Rain and dust must stay out of the tub that holds a drone's main power board, and its cover comes off for service. The tub's upright rim follows a rectangle of 236 × 65 mm with 14 mm corners, measured on the wall's middle line. The rim is 1.8 mm thick at the top and widens by half a degree a side below. A rib in the cover, 1.4 mm wide, runs on the same line and stops 2 mm above the rim. Along the whole front side, one of the two long ones, a beam of the frame stands 3 mm from that line and rises 6 mm above the rim. The seal must stay on the rim when the cover is lifted. Make 400 a year.

The seal has to hold itself in place, so it is a channel that sits astride the rim. Its slot is 1.6 mm wide and 4 mm deep; on a 1.8 mm wall it grips by 0.2 mm and needs no glue. The section is 5 mm wide, which leaves a 1.7 mm leg on each side and a broad back for the narrow rib to land on.

The front sets that width. There the wall's face is only 2.1 mm from the beam, so a 7 mm section, with its 2.7 mm leg, would foul it by 0.6 mm. The 1.7 mm legs clear the beam by 0.4 mm, and the back still reaches 1.8 mm past the rib on each side.

Above the rim there are 2.5 mm of rubber. The cover's rib stops at 2 mm, so it sinks in by 0.5 mm, or 20 %. That is enough to seal over small errors in two long mouldings without pushing hard on the cover. Silicone keeps its spring after long squeezing, in heat and cold. The ring is moulded in one piece to the tub's outline, so there is no glued joint and the corners lie flat.

CAD program (CadQuery, mm):

```python
"""Tail gasket."""

import cadquery as cq

TUB = {1: (124, 251, 367, 537), -1: (118, -333, -268, 514)}  # half width, rear, front and rim of each tray's sealed tub
TUB_R = 14
RIM_T = 1.8
GASKET_W = 5  # its front leg has only 2.1 mm between the tub's wall and the beam
GASKET_GRIP = 4
GASKET_TOP = 2.5


def tub_ring(end, z, width, height):
    """A band of this width on the line of a tray's tub, raised to this height."""
    half, rear, front, _ = TUB[end]
    plane = cq.Workplane("XY", origin=(0, (rear + front) / 2, z))
    outer = (
        plane.rect(2 * half + width, front - rear + width)
        .extrude(height)
        .edges("|Z")
        .fillet(TUB_R + width / 2)
    )
    inner = (
        plane.rect(2 * half - width, front - rear - width)
        .extrude(height)
        .edges("|Z")
        .fillet(TUB_R - width / 2)
    )
    return outer.cut(inner)


end = -1

seal = tub_ring(end, -GASKET_GRIP, GASKET_W, GASKET_GRIP + GASKET_TOP)
seal = seal.cut(tub_ring(end, -GASKET_GRIP, RIM_T - 0.2, GASKET_GRIP))

result = seal
```
